- Floor of a delivery robot's load space. If a one-litre infusion bag bursts, it must hold the liquid, also on a 1 in 12 ramp, because electronics lie below.
- Measured from the robot's centre and the top of the deck under it: side walls at x = ±183.5, front pane at y = -143, shut door at y = 176.5. The walls run up past the tub.
- The door's lower hinge stands on the deck behind y = 132, near the right wall, and moves up to 28 mm above the deck. Goods must not touch it.
- A box 260 wide and 200 deep stands in the tub and is lifted out to the rear, under a shelf 165 above the deck. It is 120 high.
- Load 50 N. Wiped daily. 25 a year.

A seamless tray can't leak at a joint, and 25 a year suits vacuum forming over one simple tool. ABS, 2 mm thick, is enough because the floor lies flat on the deck.

The tray is 33 mm high. That lifts its rear sill over the hinge, with about 3 mm between them, and gives 31 mm of depth. The basin is roughly 340 × 254 mm, so with a flat floor it holds about 2.65 litres. On the ramp the water stands 21 mm higher at one end, which leaves about 1.7 litres, enough for the bag. A box standing on a flat floor would displace 1.6 litres itself on the level, though, and about 1 litre on the ramp. That would leave 1.05 litres on the level, just enough, but only 0.7 on the ramp, 0.3 litres too little for the bag. So the floor has four round bumps 12 mm high, 160 × 120 mm apart, for the box to stand on. They take up 0.04 litres. The box then displaces 1 litre on the level, which leaves 1.6, and at most 0.53 litres on the ramp, when it has slid to the low end, which leaves 1.1. Each bump passes about 12.5 N of the load of 50 N to the deck round its foot.

The rim is 12 mm wide at the sides and front, where it is sealed to the walls. The rear sill is 42 mm, to cover the hinge; the 8.5 mm between it and the door stays open, so splashes on the door can run past. A box 120 high clears the sill and passes below the shelf with 12 mm to spare.

The walls have 5° of draft to release from the tool, and the bumps slope at 45°. Radii of 20 mm in the corners and 8 mm at the floor keep the sheet from thinning and let a cloth reach everywhere.

The part in OpenSCAD (millimetres):

```openscad
// Tub. The floor of the load space. Its rim is sealed to the three walls, and its sill covers the lower hinge. Here z counts from the ground: the top of the deck is at 525.

$fn = 96;

GLUE_LINE = 0.2;
LOAD_Z = 520;
DECK_T = 5;
LOAD_TOP = LOAD_Z + DECK_T;
POST = 30;
UPPER_POST_X = 200;
UPPER_POST_Y = [-128, 105];
LINER_T = 1.5;
LINER_X = UPPER_POST_X - POST / 2;

// holds 2.6 litres
TUB_H = 33;
TUB_T = 2;
TUB_BACK = 168;
TUB_RIM = 12;
TUB_SILL = 42;
TUB_DRAFT = 5;
TUB_RADII = [20, 8, 6];  // radii of corners, floor and rim

// the box stands on these, so that the bag's litre fits under and round it on the ramp
BUMP_H = 12;
BUMP_R = [22, 10];  // radii of foot and head
BUMP_PITCH = [160, 120];

FRONT_FACE = UPPER_POST_Y[0] - POST / 2;
TUB_X = LINER_X - LINER_T - GLUE_LINE;
TUB_Y = [FRONT_FACE + GLUE_LINE, TUB_BACK];
TUB_TOP = LOAD_TOP + GLUE_LINE / 2 + TUB_H;

ARC_STEPS = 16;
eps = 0.01;

function arc(centre, r, from, to) =
    [for (i = [0:ARC_STEPS])
        let (a = from + (to - from) * i / ARC_STEPS)
        centre + r * [cos(a), sin(a)]];

module block(x, y, z) {
    translate([x[0], y[0], z[0]])
        cube([x[1] - x[0], y[1] - y[0], z[1] - z[0]]);
}

// A rounded rectangle whose corners are turned from a profile of radius and height.
module rounded(profile) {
    front = TUB_Y[0] + TUB_RIM + TUB_RADII[0];
    back = TUB_Y[1] - TUB_SILL - TUB_RADII[0];
    side = TUB_X - TUB_RIM - TUB_RADII[0];
    hull()
        for (x = [-side, side], y = [front, back])
            translate([x, y, 0])
                rotate_extrude()
                    polygon(profile);
}

// One bump, with a rounded head and a foot that runs out into the floor.
module bump(grow, floor_z) {
    foot_r = TUB_RADII[1] + grow;
    head_r = TUB_RADII[2] - grow;
    foot_x = BUMP_R[0] - grow / 2 + foot_r * tan(22.5);
    head_x = BUMP_R[1] - grow / 2 - head_r * tan(22.5);  // at 45°, half of grow keeps the sheet's thickness
    rotate_extrude()
        polygon(concat(
            [[0, floor_z - eps], [foot_x, floor_z - eps]],
            arc([foot_x, floor_z + foot_r], foot_r, 270, 225),
            arc([head_x, floor_z + BUMP_H - head_r], head_r, 45, 90),
            [[0, floor_z + BUMP_H]]
        ));
}

// What lies over the tub's wetted face, or over a face so far behind it.
module tub_form(grow = 0) {
    front = TUB_Y[0] + TUB_RIM;
    back = TUB_Y[1] - TUB_SILL;
    rim = TUB_TOP - grow;
    depth = TUB_H - TUB_T;
    floor_z = rim - depth;
    corner_r = TUB_RADII[0] + grow;
    floor_r = TUB_RADII[1] + grow;
    rim_r = TUB_RADII[2] - grow;

    floor_x = corner_r - (depth - floor_r) * tan(TUB_DRAFT) - floor_r / cos(TUB_DRAFT);
    rim_x = corner_r - rim_r * tan(TUB_DRAFT) + rim_r / cos(TUB_DRAFT);
    floor_arc = arc([floor_x, floor_z + floor_r], floor_r, -90, -TUB_DRAFT);
    rim_arc = arc([rim_x, rim - rim_r], rim_r, 180 - TUB_DRAFT, 90);

    // floor and drafted walls
    difference() {
        rounded(concat(
            [[0, floor_z]],
            floor_arc,
            [rim_arc[0], rim_arc[0] + [0, eps], [0, rim_arc[0][1] + eps]]
        ));
        for (x = [-1, 1], y = [-1, 1])
            translate([x * BUMP_PITCH[0] / 2, (front + back) / 2 + y * BUMP_PITCH[1] / 2, 0])
                bump(grow, floor_z);
    }

    // rounded rim
    for (i = [0:ARC_STEPS - 1]) {
        low = rim_arc[i];
        high = rim_arc[i + 1];
        rounded([[0, low[1]], low, high, high + [0, eps], [0, high[1] + eps]]);
    }

    block([-TUB_X - 50, TUB_X + 50], [TUB_Y[0] - 50, TUB_Y[1] + 50], [rim, TUB_TOP + 10]);
}

module tub() {
    difference() {
        intersection() {
            tub_form(TUB_T);
            block([-TUB_X, TUB_X], TUB_Y, [LOAD_Z, TUB_TOP + 5]);
        }
        tub_form();
    }
}

tub();
```
